This conductor carries 1,250 A from a breaker's upper terminal into its vacuum interrupter, and holds the fixed contact there.

Datum is the outer face of the interrupter's end cup, 2 mm stainless sheet with a 34 mm hole. The terminal's flat underside lies 11 mm above it. An M12 screw comes down through the terminal and reaches 23 mm below that underside. The back of the slotted copper cup behind the contact lies 45 mm below the datum. This cup's floor is 7 mm thick with a 20 mm bore, and a support spool with the same bore stands against its far side; both need centring.

A shield at another potential surrounds the conductor 29 to 37 mm below the datum, with a 59 mm mouth.

The closed contacts push upward with 2,400 N. All joints inside are furnace-brazed, which leaves copper soft, and the joint at the end cup must hold vacuum for life. Make it for 4,500 interrupters a year.

Oxygen-free copper conducts well and can be brazed and kept in vacuum without giving off gas. All the features are round and in line, so the stem is turned from bar of its largest diameter, 38 mm.

That diameter is the flange, which lies on the end cup's outer face for the vacuum braze and fills the 11 mm up to the terminal. Below it, a 33.9 mm collar centres the stem in the cup's 34 mm hole.

The shank is 30 mm. It is weakest where the M12 thread runs down into it: 594 mm² remain, which gives 2.1 A/mm² and, under the contact force, 4 MPa. It also leaves 14.5 mm to the shield's mouth.

Brazing softens the copper, so the screw engages 23 mm, nearly twice its diameter, in a blind thread 26 mm deep. At the lower end a 9 mm spigot passes through the contact cup's 7 mm floor and centres the spool with its last 2 mm.

CAD program (CadQuery, mm):

```python
"""Fixed stem. z = 0 is the back of the contact cup, 45 mm below the end cup's outer face, and z points up to the terminal."""

import cadquery as cq

RUNNING = 0.05
M12 = 12
LOWER = 245
UPPER = LOWER + 275
GAP = 11
UPPER_FLAT = 15
CERAMIC_Z = 340
CERAMIC_H = 140
END_CUP_H = 14
END_CUP_HOLE = 34
BOTTLE_TOP = CERAMIC_Z + CERAMIC_H + END_CUP_H
CONTACT_T = 4
COIL_CUP_H = 24
COIL_CUP_WALL = 7
MOVING_FACE = 410
FIXED_FACE = MOVING_FACE + GAP
FIXED_SEAT = FIXED_FACE + CONTACT_T + COIL_CUP_H
STEM_THREAD = M12
STEM_FLANGE_D = 38
SPIGOT_D = 20
SPIGOT_L = COIL_CUP_WALL + 2
FIXED_THREAD_L = 26


cup, top, stem, collar_l = BOTTLE_TOP - FIXED_SEAT, UPPER - UPPER_FLAT - FIXED_SEAT, 30, 5

spigot = (
    cq.Workplane("XY")
    .circle((SPIGOT_D - RUNNING) / 2)
    .extrude(-SPIGOT_L)
    .faces("<Z")
    .chamfer(0.5)
)
collar = (
    cq.Workplane("XY", origin=(0, 0, cup - collar_l))
    .circle((END_CUP_HOLE - 0.1) / 2)
    .extrude(collar_l)
    .faces("<Z")
    .chamfer(1)
)

result = (
    cq.Workplane("XY")
    .circle(stem / 2)
    .extrude(cup - collar_l)
    .union(spigot)
    .union(collar)
    .faces(">Z")
    .workplane(origin=(0, 0, cup))
    .circle(STEM_FLANGE_D / 2)
    .extrude(top - cup)
    .faces(">Z")
    .workplane(origin=(0, 0, top))
    .hole(STEM_THREAD, FIXED_THREAD_L)
)
```
